Cover for a robot's waist, between the turning column's flange and the chest.

- Datum: centre of the flange's top face; x across, y to the back, z up; mm.
- Flange: 112 diameter, with M3 threads at x = ±48, y = 0.
- Through the middle pass two upright plates, each 64 wide, which fill y = −38 to −28 and 28 to 38.
- Six M5 screw heads, 8.5 diameter, stand on the flange on a 75 circle, the outermost at x = ±37.5. They are tightened from above before the chest is on.
- Chest: its underside is at z = 88 and has an opening of 156 × 100, which this cover must close.
- Load: a hand's push only. It turns with the column.
- Dry rooms; painted parts all round it. 50 a year.

This is a visible shell with no structural duty, so it can be thin and shaped for looks. I print it in PA12 powder and paint it; 50 a year do not justify a mould for a faceted cup.

It is 87 mm high with 3 mm walls. It widens from 152 mm at the flange to 172 mm at the top, so its rim lands at least 5 mm outside the chest's opening all round. The top is open. The rim stays 1 mm below the chest's underside at z = 88. A rim level with it would leave nothing for the paint or for the print's tolerance of about 0.3 mm on each part: the chest could scrape on the rim or be held off its screws. The overlap hides the gap.

A 3 mm floor rests on the flange and takes the two M3 screws at x = ±48. Its opening is 86 × 78 mm: the width clears the M5 heads, which reach x = 41.75, and the depth clears the upright plates by 1 mm. The screws that hold the flange therefore stay within reach with the cover in place.

The part in CadQuery (millimetres):

```python
"""Abdomen. Heights count from the ground under the robot: the flange's top face, z = 0 in the brief, is at 954 here."""

import cadquery as cq

CLEARANCE = {3: 3.4}
COLUMN_TOP = 942
ABDOMEN_ROWS = [(954, 76, 54, 50, 60, 6), (962, 82, 58, 54, 66, 6), (1041, 86, 63, 58, 70, 6)]  # the rim ends 1 below the chest, for paint and the print's tolerance
CHEST_SWEEP = 0.3  # how fast the front falls back beside its flat
SHELL = 3
WAIST_FLANGE_T = 12
SPINE_Y = 28
SPINE_T = 10


def mirrored(half):
    """The corners of one half, then those of the other."""
    return [*half, *[(-x, y) for x, y in half[::-1]]]


SPINE_Z = COLUMN_TOP + WAIST_FLANGE_T
SPINE_OUT = SPINE_Y + SPINE_T
ABDOMEN_SCREWS = [(-48, 0), (48, 0)]


def faceted(rows, wall=0, ends=(0, 0), sweep=CHEST_SWEEP):
    """A body through rows; with a wall, the room inside it, its first and last rows shifted by ends."""
    sections = []
    for k, (z, half, front, back, flat, r) in enumerate(rows):
        z += ends[0] * (k == 0) + ends[1] * (k == len(rows) - 1)
        fall, corner = (half - flat) * sweep, (half - flat) * max(sweep, 0.3) + 2
        half, front, back, flat, r = half - wall, front - wall, back - wall, flat - wall / 4, r - wall
        corners = mirrored([(flat, -front), (half, fall - front), (half, back - corner), (half - corner, back)])
        outline = cq.Sketch().polygon([*corners, corners[0]]).vertices().fillet(r).reset()
        sections.append(outline.moved(cq.Location((0, 0, z))))
    return cq.Workplane("XY").placeSketch(*sections).loft(ruled=True)


opening = (
    cq.Workplane("XY", origin=(0, 0, SPINE_Z))
    .box(2 * 43, 2 * (SPINE_OUT + 1), 2 * (SHELL + 1))
    .edges("|Z")
    .fillet(4)
)
screws = (
    cq.Workplane("XY", origin=(0, 0, SPINE_Z))
    .pushPoints(ABDOMEN_SCREWS)
    .circle(CLEARANCE[3] / 2)
    .extrude(SHELL)
)

result = (
    faceted(ABDOMEN_ROWS)
    .cut(faceted(ABDOMEN_ROWS, SHELL, (SHELL, 0)))
    .cut(opening)
    .cut(screws)
)
```
